The user hooks this part onto a peristaltic pump head and swings it shut, so that it squeezes a silicone tube, 2.4 mm bore and 0.8 to 1.0 mm wall, against six 8 mm rollers circling at 14 mm radius. From the shaft axis, seen from the front, it turns on a 6 mm rod at (−36.5, −2) until a post at (−18, −15) stops it 55° open, latches with up to 45 N (estimate) under a 6 mm square bar at (40, −1.5), undercut by 20°, and is freed by a trigger with a 3.2 mm neck pivoted at (39, −7.8), all between walls 8.5 mm apart. A 3.4 mm toothed cam on a 4 mm pin at (24, 39) must set gaps of 1.28 to 1.6 mm, moving 0.3 mm per 6° click; tube clamps with 2.5 mm pegs at heights 16.5 and 22.5 fit both ends, 81 mm apart; 3,000 a year.

Hook, latch and adjustable bed all have to spring, so they are moulded as one piece in acetal, which bends and recovers well.

The bed has a 19.5 mm radius and ends flared at 6 mm, which leaves about 82° of true arc. The rollers stand 60° apart, so one always pinches the tube.

The bed is an arm on a 2.9 mm neck at the left, with three teeth under the cam. A 0.3 mm click, 52 mm from the neck, lowers the bed's middle, 28 mm from it, by 0.3 x 28 / 52 = 0.16 mm without a tube.

The hook's mouth opens up and outward, so the tube's push seats it on the rod. At 5.85 mm it snaps over the 6 mm rod. The latch is a leg about 25 mm long and 3 mm thick. Its barb is raked 20° to match the bar, so the load draws it in.

Slots about 4.4 mm wide fork both legs for the tube and the trigger. The body is 8 mm thick, cored to a 3.4 mm web.

CAD program (FreeCAD, mm):

```python
"""Cartridge."""

import math
import FreeCAD as App
import Part
from FreeCAD import Vector


def polar(r, angle):
    return r * math.cos(math.radians(angle)), r * math.sin(math.radians(angle))


def slope(angle):
    return math.tan(math.radians(angle))


BAR = 6
BAR_AT = (40, -1.5)
HOOK = (-36.5, -2)
ROD_D = 6
ROLLER_CIRCLE = 14
ROLLER_D = 8
CARTRIDGE_TOP, CARTRIDGE_T, CARTRIDGE_WEB, FORK_W, FORK_H = 51, 8, 3.4, 4.4, 13
TUBE_GAP, BED_CENTRE = 1.5, (0.3, -0.25)  # 0.8 of two 0.92 walls; pushed up by a tube, the bed is concentric at the cam's middle step
BED_R = ROLLER_CIRCLE + ROLLER_D / 2 + TUBE_GAP
BED_LIP, BED_FLARE = 13, 6
LEG_X = 40.5
CLAMP_PEGS = (16.5, 22.5)
CLAMP_PEG_D = 2.5
CLAMP_T = 2
CAM_AT = (24, 39)
CAM_PIN = 4
CAM_SLOT = 4.3
CAM_R = 10
CAM_PITCH = 6
CAM_RISE = 0.3
CAM_TOOTH, CAM_LAND, PAWL_TEETH = 0.6, (0.6, 0.72), 3  # a crest's height, and its flat in parts of the pitch
HOOK_MOUTH, HOOK_WAY, HOOK_JAW = 5.85, 135, 1.6  # the mouth opens upward and outward, so the tube's push keeps the hook on its rod
HOOK_TAIL = [(-37, -27), (-33, -12)]  # tip and root of the face that meets the stop
PAWL_PRESS = 0.15
BARB, BARB_PLAY, BARB_RAKE, LATCH_PRESS = 1.45, 0.7, 20, 0.15  # barb and bar are undercut, so the tube's push draws the latch in


def outline(corners, z, inset=0):
    """Edges through counterclockwise corners (x, y) or (x, y, radius), moved inward by inset."""
    points = [Vector(c[0], c[1], z) for c in corners]
    bends = []
    for i, corner in enumerate(corners):
        a = (points[i] - points[i - 1]).normalize()
        b = (points[(i + 1) % len(points)] - points[i]).normalize()
        normals = Vector(-a.y - b.y, a.x + b.x, 0)
        p = points[i] + normals * (inset / (1 + a.dot(b)))
        if len(corner) == 2:
            bends.append((p, None, p))
            continue
        r = corner[2] - math.copysign(inset, a.cross(b).z)
        turn = a.getAngle(b) / 2
        middle = p + (b - a).normalize() * (r / math.cos(turn) - r)
        bends.append((p - a * (r * math.tan(turn)), middle, p + b * (r * math.tan(turn))))
    edges = []
    for i, (start, middle, end) in enumerate(bends):
        edges.append(Part.LineSegment(bends[i - 1][2], start).toShape())
        if middle is not None:
            edges.append(Part.Arc(start, middle, end).toShape())
    return edges


def profile(corners, z, inset):
    """The cartridge's outline with the round bed and its flares."""
    edges = outline(corners, z, inset)
    floor = next(i for i, e in enumerate(edges)
                 if e.Length > 30 and abs(e.CenterOfMass.y - BED_LIP - inset) < 1e-6)
    left, right = (v.Point for v in edges[floor].Vertexes)
    centre = Vector(BED_CENTRE[0], BED_CENTRE[1], z)
    rise = BED_LIP + BED_FLARE - BED_CENTRE[1]
    run = math.sqrt((BED_R + BED_FLARE) ** 2 - rise ** 2)
    r = BED_FLARE - inset
    flares = []
    for side in (-1, 1):
        pivot = centre + Vector(side * run, rise, 0)
        down = Vector(0, -1, 0)
        inward = (centre - pivot).normalize()
        flares.append((pivot + down * r, pivot + (down + inward).normalize() * r, pivot + inward * r))
    (low_1, mid_1, high_1), (low_2, mid_2, high_2) = flares
    edges[floor:floor + 1] = [
        Part.LineSegment(left, low_1).toShape(),
        Part.Arc(low_1, mid_1, high_1).toShape(),
        Part.Arc(high_1, centre + Vector(0, BED_R + inset, 0), high_2).toShape(),
        Part.Arc(high_2, mid_2, low_2).toShape(),
        Part.LineSegment(low_2, right).toShape(),
    ]
    return Part.Wire(edges)


def cartridge_slots():
    """The forks that let the tube through both legs, and the cam's slot; they widen outward."""
    slots = []
    for mouth, floor, low, high, width in ((-LEG_X, -25, -29, FORK_H, FORK_W), (LEG_X, 29, -25, FORK_H, FORK_W), (LEG_X, 9.5, 32.9, 48.9, CAM_SLOT)):
        reach = math.copysign(6, mouth)
        ends = []
        for x in (mouth + reach, floor):
            grow = (abs(x) - LEG_X) * slope(0.6)
            y1, y2, z = low - grow, high + grow, width / 2 + grow
            ends.append(Part.makePolygon([Vector(x, y1, -z), Vector(x, y2, -z), Vector(x, y2, z), Vector(x, y1, z), Vector(x, y1, -z)]))
        slots.append(Part.makeLoft(ends, True, True))
    return slots


def cam_teeth(first, last):
    """Root and flat crest of each tooth, on a spiral about the cam's pin."""
    corners = []
    for k in range(first, last + 1):
        r = CAM_R + max(k, -2) * CAM_RISE
        corners += [polar(r + CAM_TOOTH * (part > 0), (k + part) * CAM_PITCH - 90) for part in (0, *CAM_LAND)]
    return corners


upper, lower = (Vector(*HOOK) + Vector(*polar(HOOK_MOUTH / 2, HOOK_WAY + side)) for side in (-90, 90))
lip = lower + Vector(*polar(HOOK_JAW, HOOK_WAY))
arm_x, barb_v = BAR_AT[0] - BAR / 2 + LATCH_PRESS, BAR_AT[1] - BAR / 2 - BARB_PLAY
tip_x, tip_v = arm_x + BARB, barb_v + BARB * slope(BARB_RAKE)
frame = [(39, CARTRIDGE_TOP, 11), (-42, CARTRIDGE_TOP, 11), (-42, 27), (-LEG_X, 26.5)]
hook = [(-LEG_X, upper.y - (LEG_X + upper.x) * slope(HOOK_WAY), 1), (upper.x, upper.y), (lower.x, lower.y), (lip.x, lip.y, 0.6), (-41.2, lip.y, 1), (-41.2, -10, 5),
        (-40, HOOK_TAIL[0][1], 1), (*HOOK_TAIL[0], 1), (*HOOK_TAIL[1], 8), (-24.5, -2, 8), (-32, 12)]
bed = [(-32, 21.1, 1.5), (-24, 21.1, 2), (-21, BED_LIP, 2), (20, BED_LIP, 3), (28.5, 17, 2), (28.5, 27, 1)]
teeth = [(CAM_AT[0] + x, CAM_AT[1] + v + PAWL_PRESS) for x, v in cam_teeth(-2, PAWL_TEETH - 2)[2:-1]]  # they bear on the cam's with their whole flanks
pawl = [(26.3, 27), *teeth[::-1], (22, 27)]
window = [(-19.5, 27, 4), (-25, 24, 3), (-32, 24, 3), (-32, 41.5, 2.5), (-21.5, 34.5), (-21, 33.2, 0.6), (31, 33.2)]
latch = [(31, 20, 1), (33.9, 20, 1), (33.3, -16, 3), (29.5, -21, 0.8), (31.3, -22.6, 0.8), (36, -17, 2), (36, -9.2, 3),
         (tip_x, tip_v - 0.5), (tip_x, tip_v), (arm_x, barb_v), (36.8, 2), (36.8, 20, 0.7), (38.7, 20, 0.7)]
post = [(38.7, BAR_AT[1] + BAR / 2), (LEG_X, BAR_AT[1] + BAR / 2), (LEG_X, 26.5), (39, 31)]
corners = frame + hook + bed + pawl + window + latch + post

half = CARTRIDGE_T / 2
web = CARTRIDGE_WEB / 2
pockets = [Part.Face(Part.Wire(outline(c, web))).extrude(Vector(0, 0, half)) for c in (
    [(-21, 22.5, 1), (-19, 16), (19.5, 15.5), (26, 18.6, 1), (26, 25, 1), (-18.5, 25, 1)],
    [(-38.5, 48.5, 7), (-38.5, 27), (-37, 25), (-37, 15, 1), (-34.2, 15, 1), (-34.2, 26), (-30, 29), (-22, 35.7), (6.5, 35.7, 1), (6.5, 48.5, 1)],
    [(33.3, 22.3, 1), (36.5, 22.3, 1), (36.5, 29.5, 1.2), (33.3, 29.5, 1.2)],
)]
pockets[0] = pockets[0].cut(Part.makeCylinder(BED_R + 2.3, half, Vector(BED_CENTRE[0], BED_CENTRE[1], web)))
for x in (-12, -4, 4, 12):
    pockets[0] = pockets[0].cut(Part.makeBox(1.5, 12, half, Vector(x - 0.75, 16, web)))

inset = half * slope(0.6)
cartridge = Part.makeLoft([profile(corners, 0, 0), profile(corners, half, inset)], True, True)
rod_r = (ROD_D + 0.15) / 2
rod = Part.makeCone(rod_r, rod_r + inset, half, Vector(*HOOK))
rod.rotate(Vector(*HOOK), Vector(0, 0, 1), HOOK_WAY)  # the seam lies in the hook's mouth
cartridge = cartridge.cut(rod)
for pocket in pockets:
    cartridge = cartridge.cut(pocket)
for x, y in ((11, 48), (31.5, 47.5)):
    cartridge = cartridge.cut(Part.makeCylinder(0.55, 1, Vector(x, y, half - 1)))
cartridge = cartridge.fuse(cartridge.mirror(Vector(0, 0, 0), Vector(0, 0, 1))).removeSplitter()
for slot in cartridge_slots():
    cartridge = cartridge.cut(slot)
cartridge = cartridge.cut(Part.makeCylinder(CAM_PIN / 2 - 0.04, CARTRIDGE_T, Vector(CAM_AT[0], CAM_AT[1], -half)))
peg_length = 2 * CLAMP_T + 0.2
for side in (-1, 1):
    for h in CLAMP_PEGS:
        peg = Part.makeCylinder(CLAMP_PEG_D / 2, peg_length, Vector(side * LEG_X - peg_length / 2, h, 0), Vector(1, 0, 0))
        cartridge = cartridge.cut(peg)

result = cartridge.removeSplitter()
Part.show(result)
```
